- Holds a drone's camera ball between its roll and pitch axes.
- Datum: ball centre; x along pitch, y back along roll, z up.
- Ball: radius 44, flat at x = ±39.
- Roll motor's face at y = 55, pitch motor's at x = 42: both 35 mm across, M2.5 threads on a 20 mm circle, hollow.
- Left side: a 4 mm pivot on the pitch axis, x = -41.75 to -47.75.
- Two 1.2 mm leads, with plugs that need 7 mm, run from the roll motor to the pitch motor.
- Stops a little past ±85 degrees of roll and ±90 of pitch. For roll: a fixed finger behind y = 55.6, pointing up, 12 mm wide, radius 18.5 to 25. For pitch: two lugs on the ball's left flat, y = -8.5 to -4.5, z = ±11 to ±17, out to x = -41.4.
- Near the ball, nothing may reach over 53 mm from the roll axis.
- Load: 0.25 kg, 0.2 N m. 100 a year.

The leads decide the process. They run in a channel inside the arm, open to the inner side through a 1.6 mm slit, so they can be laid in with their plugs on. Only printing makes that in one piece; PA12 powder printing also needs no mould for 100 a year.

The cheeks are 5.5 mm thick, with 36 mm round pads for motor and pivot. Their corners reach √(47.5² + 18²) = 50.8 mm from the roll axis, inside the 53 allowed. The arms are 18 mm deep and pass the ball with about 3 mm of air. The load is only 2.5 N, so stiffness matters more than strength.

The motors' screws are sunk, with 4 mm of nylon under their heads. The left cheek takes a bush for the pivot. Two lugs on the back meet the roll finger at about 95 degrees, and a finger inside the left cheek meets the ball's lugs just past 90.

CAD program (CadQuery, mm):

```python
"""Roll fork."""

import cadquery as cq
from math import atan2, cos, degrees, hypot, radians, sin

CLEAR = {2.5: 2.9, 3: 3.4, 4: 4.5, 5: 5.5}
BALL_SIDE = 39
BALL_FLAT = 26
GIMBAL_MOTOR_D = 35
GIMBAL_MOTOR_L = 16
GIMBAL_PCD = 20
GIMBAL_SCREWS = [(GIMBAL_PCD / 2 * cos(radians(a)), GIMBAL_PCD / 2 * sin(radians(a))) for a in range(45, 360, 90)]
ROLL_Y, CHEEK_X = 71, 47.5  # the roll motor's back and the fork's outside, from the ball's centre
STOP_GAP = 0.6
ROLL_FINGER = (6, 18.5, 25)
PITCH_FINGER = (3, 11, 17)
ROLL_LUG = (-12, -8)
ROLL_LUG_HALF = 4.5
LEAD_SLIT, PLUG_WAY = 1.6, 7  # a gimbal lead is laid in through the slit, and its plug passes the hole


def both_sides(half):
    """A half outline at +x and its mirror image."""
    return [*half, *((-x, y) for x, y in reversed(half))]


def span(half):
    return -half, half


def block(x, y, z):
    """A box between pairs of coordinates."""
    low, size = [min(p) for p in (x, y, z)], [abs(p[1] - p[0]) for p in (x, y, z)]
    return cq.Workplane("XY").box(*size, centered=False).translate(tuple(low))


FORK_PAD = 8
SCREW_GRIP = 4
FORK_CHANNEL = [(0, ROLL_Y - GIMBAL_MOTOR_L - 4.5), (22, ROLL_Y - GIMBAL_MOTOR_L - 4.5), (44.8, 27), (44.8, 0)]


def band(line, width, half):
    """A strip of that width along a line of straights."""
    strip = cq.Workplane("XY")
    for a, b in zip(line, line[1:]):
        strip = strip.union(
            cq.Workplane("XY")
            .center((a[0] + b[0]) / 2, (a[1] + b[1]) / 2)
            .slot2D(hypot(b[0] - a[0], b[1] - a[1]) + width, width, degrees(atan2(b[1] - a[1], b[0] - a[0])))
            .extrude(half, both=True)
        )
    return strip


def motor_seat(plane, at):
    """Sunk holes for a gimbal motor's screws, and the mouth of its cable way; z points into the piece."""
    screws = cq.Workplane(plane, origin=at).pushPoints(GIMBAL_SCREWS).circle(CLEAR[2.5] / 2).extrude(SCREW_GRIP)
    heads = (
        cq.Workplane(plane, origin=at)
        .workplane(offset=SCREW_GRIP)
        .pushPoints(GIMBAL_SCREWS)
        .circle(5.2 / 2)
        .extrude(8)
    )
    mouth = cq.Workplane(plane, origin=at).circle(13 / 2).extrude(4.2)
    return screws.union(heads).union(mouth)


IDLER_BUSH = (4.05, 6, 5.5)

back, motor = ROLL_Y - GIMBAL_MOTOR_L, BALL_FLAT + GIMBAL_MOTOR_L

outer = (
    cq.Workplane("XY", origin=(0, 0, -9))
    .polyline(both_sides([(CHEEK_X, 0), (CHEEK_X, 31), (25, back - 0.5)]))
    .close()
    .extrude(18)
    .edges("|Z and (not <Y)")
    .fillet(10)
)
inner = (
    cq.Workplane("XY", origin=(0, 0, -9))
    .polyline(both_sides([(motor, -1), (motor, 22), (38.5, 28), (19, back - FORK_PAD)]))
    .close()
    .extrude(18)
    .edges("|Z")
    .filter(lambda e: abs(e.Center().y - 28) < 0.1)
    .fillet(4)
    .edges("|Z and >Y")
    .fillet(8)
)
fork = outer.cut(inner)

fork = fork.union(cq.Workplane("XZ", origin=(0, back, 0)).circle(GIMBAL_MOTOR_D / 2).extrude(FORK_PAD))
for s in (1, -1):
    fork = fork.union(
        cq.Workplane("YZ", origin=(s * motor, 0, 0)).circle((GIMBAL_MOTOR_D + 1) / 2).extrude(s * (CHEEK_X - motor))
    )
    fork = fork.union(
        block([s * r for r in ROLL_FINGER[1:]], (back - ROLL_LUG_HALF, back + ROLL_LUG_HALF), ROLL_LUG)
    )
fork = fork.union(block((-motor, -BALL_SIDE - STOP_GAP), PITCH_FINGER[1:], span(PITCH_FINGER[0])))

fork = fork.cut(band(FORK_CHANNEL, 3.2, 2))
fork = fork.cut(cq.Workplane("XY").polyline([*FORK_CHANNEL, (0, 0)]).close().extrude(LEAD_SLIT / 2, both=True))
fork = fork.cut(cq.Workplane("XZ", origin=(0, back, 0)).circle(PLUG_WAY / 2).extrude(FORK_PAD))
fork = fork.cut(motor_seat("XZ", (0, back, 0)))
fork = fork.cut(motor_seat("YZ", (motor, 0, 0)))
fork = fork.cut(
    cq.Workplane("YZ", origin=(-CHEEK_X, 0, 0)).circle((IDLER_BUSH[1] + 0.2) / 2).extrude(IDLER_BUSH[2])
)

result = fork
```
